Three of these gears form the fast stage of a robot's elbow drive, between a sun of 24 teeth and a fixed ring of 108, both module 0.5, on a circle of 16.5 mm radius. Each spins at up to 530 rpm on a PTFE-lined bush, 4 × 5.5 × 4 mm, that is pressed into it, between two hardened faces 4.2 mm apart, and passes on 190 N to its pin at the joint's peak of 50 N m. The drive is greased for life and must turn easily when pushed from the arm's side; 360 gears are needed a year.

Sun and ring leave room for exactly (108 − 24) / 2 = 42 teeth, which makes the gear 22 mm across. I hob it in 16MnCr5 and case-harden it.

The pin's 190 N comes half from each mesh. A tooth bends with about 95 N / (3.4 × 0.5 mm²) × 2.4 = 134 N/mm², which hardened teeth carry with ease. The bush, faced to 3.8 mm, sees 190 / (4 × 3.8) = 12.5 N/mm².

The gear is 4 mm wide over its bosses, the bush's nominal length, and keeps 0.2 mm of end play. A bought bush may be up to 4.25 mm long, though, and would jam in the 4.2 mm gap, so each is faced to 3.8 mm and pressed in below both bosses. Only the bosses, 8.5 mm across, touch the faces beside it. The teeth stand back 0.3 mm at each end, so end friction acts close to the axis and the joint stays easy to push. Bore and bosses are ground after hardening, since heat treatment moves them.

The bore is 5.5 H7, which is 5.500 to 5.512 mm. A wrapped bush brings its own oversize, and with walls of up to 0.75 mm it keeps at least 5.500 − 1.5 = 4.000 mm for its 4 mm pin. In a bore of 5.488 mm, tightened as for a needle bearing, it would close to 5.488 − 1.5 = 3.988 mm and bind.

The part in build123d (millimetres):

```python
"""Elbow first planet."""

import math
from types import SimpleNamespace
from build123d import *

BACKLASH = 0.04
THRUST_T = 0.5
THRUST_PLAY = 0.1
PLANET_BOSS = 0.3
SPIGOT = 1.5
BRAKE_SEAT = 9
BOARD_T = 1.6
BOARD_ROOM = 4.2
BOARD_PAD_T = 0.5
CUP_FLOOR = 3


def motor_size(**sizes):
    """A motor's sizes, with the levels that follow from them: z = 0 is the face of its stator plate, and the rotor lies below."""
    d = SimpleNamespace(**sizes)
    d.rim = -SPIGOT - d.flange
    d.core = d.rim - d.neck - d.end_turn
    d.disc = d.core - d.stack - d.end_turn - 0.6
    d.board = d.disc - d.disc_t - BOARD_ROOM - BOARD_T
    d.floor = d.board - BOARD_PAD_T
    d.brake_z = -BRAKE_SEAT - d.brake_l
    return d


def drive_size(**sizes):
    """A motor with its gearing, whose levels count from the drive's mounting face; the output points up."""
    d = motor_size(face=0, **sizes)
    d.spigot = d.bearing[1]
    d.link_z = d.plate + 1
    d.bearing_z = -d.lip - d.bearing[2]
    d.carrier_z = d.bearing_z - d.flange
    d.planet_z = d.carrier_z - THRUST_T - THRUST_PLAY - d.needle[2]
    d.first_carrier_z = d.planet_z - THRUST_PLAY - d.first_carrier
    d.first_planet_z = d.first_carrier_z - THRUST_PLAY - d.bush[2]
    d.ring_z = d.first_planet_z - THRUST_PLAY
    d.motor_z = d.ring_z - THRUST_T
    d.back_z = d.motor_z + d.floor - CUP_FLOOR
    d.orbit = d.module * (d.sun_teeth + d.planet_teeth) / 2
    d.thrust_d = math.ceil(2 * d.orbit + boss_d(d.needle))
    d.ring_teeth = d.sun_teeth + 2 * d.planet_teeth
    d.stage = 1 + d.ring_teeth / d.sun_teeth
    return d


def boss_d(bearing):
    """The raised hub round a planet's bearing, on which the planet takes its end thrust."""
    return bearing[1] + 3


MEDIUM = drive_size(name="Elbow", d=90, bearing=(50, 66, 8), lip=2, lip_bore=62, flange=2.5, module=0.5, sun_teeth=24, planet_teeth=42, needle=(6, 10, 9), bush=(4, 5.5, 4),
                    first_carrier=2, sun_bore=6, shank=5, collar=10, sun_tight=0.03, tight=0.07, gap_d=68, stack=20, neck=1, end_turn=2, stator_bore=48, rotor_d=75, disc_t=2.5,
                    cup_bore=77, brake_d=43, brake_bore=24, brake_l=17, brake_pcd=32, brake_lead=19, lead_holes=(4, 2),
                    plate=8, register=66, hub=46, mount=(4, 78, 8), out=(5, 34, 6), case=(3, 82), pin=32, dowel=(4, 10), ring_pin=(14, 2), rated=29, peak=50, speed=225)
X, Y, Z = Vector(1, 0, 0), Vector(0, 1, 0), Vector(0, 0, 1)
FLOOR = (Align.CENTER, Align.CENTER, Align.MIN)


def sin(degrees):
    return math.sin(math.radians(degrees))


def cos(degrees):
    return math.cos(math.radians(degrees))


def at(x, y, z, out=Z):
    """A spot on a face; its z points out of the material."""
    return Plane((x, y, z), x_dir=Y if abs(out.X) > 0.99 else X, z_dir=out).location


def half_section(points):
    """A face through (radius, z) to revolve about Z; a third number chamfers that corner."""
    corners = []
    for k, p in enumerate(points):
        here = Vector(p[:2])
        beside = (points[k - 1], points[(k + 1) % len(points)])
        corners += [here + (Vector(q[:2]) - here).normalized() * p[2] for q in beside] if len(p) > 2 else [here]
    return Face(Wire.make_polygon([(c.X, 0, c.Y) for c in corners]))


def cut_round(spots, points):
    tool = Solid.revolve(half_section(points), 360, Axis.Z)
    add([spot * tool for spot in spots], mode=Mode.SUBTRACT)


def drill(spots, d, depth):
    cut_round(spots, [(0, 0), (d / 2, 0), (d / 2, -depth), (0, -depth)])


def gear_outline(module, teeth, addendum=1, dedendum=1.25, backlash=BACKLASH):
    """Involute teeth of 20 degrees, the first on +x."""
    pitch = module * teeth / 2
    base, tip, root = pitch * cos(20), pitch + module * addendum, pitch - module * dedendum
    involute = lambda r: math.tan(math.acos(min(base / r, 1))) - math.acos(min(base / r, 1))
    thick = module * math.pi / 2 - backlash
    rounded = 0 < base - root < module / 4  # false for these 42 teeth: their root corners are drawn sharp, and the hob rounds them
    start, edges = root + module / 4 if rounded else max(base, root), []

    def on(tooth, flank, r):
        angle = 360 * tooth / teeth + flank * math.degrees(thick / 2 / pitch + involute(pitch) - involute(r))
        return r * cos(angle), r * sin(angle)

    for k in range(teeth):
        for flank in (-1, 1):
            edges.append(Edge.make_three_point_arc(*[on(k, flank, r) for r in (start, (start + tip) / 2, tip)]))
            if start > root and not rounded:
                edges.append(Edge.make_line(on(k, flank, root), on(k, flank, start)))
        edges.append(Edge.make_line(on(k, -1, tip), on(k, 1, tip)))
        edges.append(Edge.make_three_point_arc(on(k, 1, start), on(k + 0.5, 0, root), on(k + 1, -1, start)) if rounded
                     else Edge.make_line(on(k, 1, root), on(k + 1, -1, root)))
    return Face(Wire(edges))


d = MEDIUM
bearing = MEDIUM.bush

_, bore, width = bearing
with BuildPart() as part:
    extrude(Pos(0, 0, PLANET_BOSS) * gear_outline(d.module, d.planet_teeth), width - 2 * PLANET_BOSS, dir=Z)
    Cylinder(boss_d(bearing) / 2, width, align=FLOOR)
    drill([at(0, 0, width)], bore, width)  # H7: the wrapped bush brings its own oversize

result = part.part
```
